Design the plate that carries a robot's lifting gear. Datum: the screw axis and the plate's underside. It lies on two rails with outer faces at x ±150 and M6 threads at x ±131, y ±60 and ±100.

- Ball bearing 140 × 24, lower face at 5, with a cap on six M5 on a 153 circle. A 102 mm gear hub turns below it.
- Gearbox on top at y −132, output down: pilot 70, four M8 on a 68 square.
- Four 25 mm posts at (±100, ±145), screwed from below with M8. Each has a 64 mm foot on four M5 on a 51 circle.
- M5 threads for a bracket at (110, ±14) and a shelf at x 143, y ±35 and ±110.
- A 60 mm square motor comes down at x −175.
- The 204 mm gear underneath is greased from above.

The screw pushes down with up to 6.5 kN; the posts share 574 N m. 300 a year.

Screw, posts and gear pair only work if their axes are parallel and correctly spaced. So the outline is laser-cut from 20 mm plate, 300 × 370, and every seat and land is then milled from above in one set-up.

The bearing seat is 15 deep. It leaves a 5 mm shoulder with a 128 mm bore, through which the gear's hub passes. The post seats are also 15 deep, and 0.5 mm lands round them set the feet square.

The narrowest section is on the centre line, where strips of 27 and 40 mm remain beside the bearing. At 6.5 kN the bending there is 3,250 × (131 − 43) = 286 N m. If those two strips take it all, the stress is 286,000/4,467 = 64 MPa, which suits 6061-T6.

A notch in the edge at x −150 clears the motor by at least 8 mm. A 120 × 56 window just outside the gear's rim lets a grease brush reach the teeth.

CAD program (CadQuery, mm):

```python
"""Lift base."""

import math
import cadquery as cq

CLEAR = {3: 3.4, 4: 4.5, 5: 5.5, 6: 6.6, 8: 9}
LEAD_IN = 0.5
RAIL_X = 150
RAIL_TOP = 160
RAIL_HOLE_X = 131
BOX_PILOT = 70
BOX_HOLES = 68
LIFT_BASE_T = 20
LIFT_BASE_L = 370
LIFT_BOLT_Y = (-100, -60, 60, 100)
LIFT_TOP = RAIL_TOP + LIFT_BASE_T
BEARING_D = 140
BEARING_Z = 165
BEARING_SHOULDER = 128
BEARING_CAP_PCD = 153
LIFT_MODULE = 3
GEAR_TEETH = 66
PINION_TEETH = 22
LIFT_Y = -LIFT_MODULE * (GEAR_TEETH + PINION_TEETH) / 2
POST_D, POST_SEAT, POSTS = 25, 15, [(x, y) for x in (100, -100) for y in (145, -145)]
GUIDE_PCD = 51
GUIDE_FLANGE_D = 64
LAND_D, LAND_DEPTH = GUIDE_FLANGE_D + 2, 0.5  # milled with the seats, so that the posts' feet stand square
TURN_MODULE = 2.5
RING_TEETH = 120
TURN_TEETH = 20
TURN_X = -TURN_MODULE * (RING_TEETH + TURN_TEETH) / 2
MAST_SCREW = (110, 14)
SHELF_SCREWS = [(143, y) for y in (-110, -35, 35, 110)]


def circle_of(pcd, count, start=0.0):
    turns = [math.radians(start + 360 * k / count) for k in range(count)]
    return [(pcd / 2 * math.cos(t), pcd / 2 * math.sin(t)) for t in turns]


def four(x, y):
    return [(sx * x, sy * y) for sx in (1, -1) for sy in (1, -1)]


BOX_SCREWS = four(BOX_HOLES / 2, BOX_HOLES / 2)
LIFT_BOLTS = [(side * RAIL_HOLE_X, y) for side in (1, -1) for y in LIFT_BOLT_Y]
BEARING_CAP_SCREWS = circle_of(BEARING_CAP_PCD, 6)
GUIDE_SCREWS = circle_of(GUIDE_PCD, 4, 45)
ROUND_POSTS = [(x + dx, y + dy) for x, y in POSTS for dx, dy in GUIDE_SCREWS]
MAST_SCREWS = [(MAST_SCREW[0], side * MAST_SCREW[1]) for side in (1, -1)]


def mouths(*seats):
    """A filter for the rims of round seats, each given by its diameter and height."""
    return lambda e: e.geomType() == "CIRCLE" and any(
        abs(2 * e.radius() - d) + abs(e.Center().z - z) < 0.01 for d, z in seats
    )


def rounded_plate(length, width, radius, centre=(0, 0)):
    """A plate of the base's thickness with rounded corners."""
    return (
        cq.Workplane("XY")
        .center(*centre)
        .rect(length, width)
        .extrude(LIFT_BASE_T)
        .edges("|Z")
        .fillet(radius)
    )


base = (
    rounded_plate(2 * RAIL_X, LIFT_BASE_L, 12)
    .cut(rounded_plate(76, 76, 10, (TURN_X, 0)))  # room for the turning motor
    .cut(rounded_plate(120, 56, 15, (0, 138)))  # the gear is greased through it
)

# All holes are drilled from the top face
base = (
    base.faces(">Z")
    .workplane(origin=(0, 0, LIFT_BASE_T))
    .pushPoints([(0, 0)]).hole(BEARING_SHOULDER)
    .pushPoints([(0, 0)]).hole(BEARING_D, LIFT_TOP - BEARING_Z)
    .pushPoints([(0, LIFT_Y)]).hole(BOX_PILOT)
    .pushPoints(POSTS).hole(LAND_D, LAND_DEPTH)
    .pushPoints(POSTS).hole(POST_D + 0.02, POST_SEAT)
    .edges()
    .filter(mouths((BEARING_D, LIFT_BASE_T), (BOX_PILOT, LIFT_BASE_T), (POST_D + 0.02, LIFT_BASE_T - LAND_DEPTH)))
    .chamfer(LEAD_IN)
    .pushPoints(POSTS + [(x, y + LIFT_Y) for x, y in BOX_SCREWS]).hole(CLEAR[8])
    .pushPoints(LIFT_BOLTS).hole(CLEAR[6])
    .pushPoints(BEARING_CAP_SCREWS + MAST_SCREWS + SHELF_SCREWS + ROUND_POSTS).hole(5)
)

result = base
```
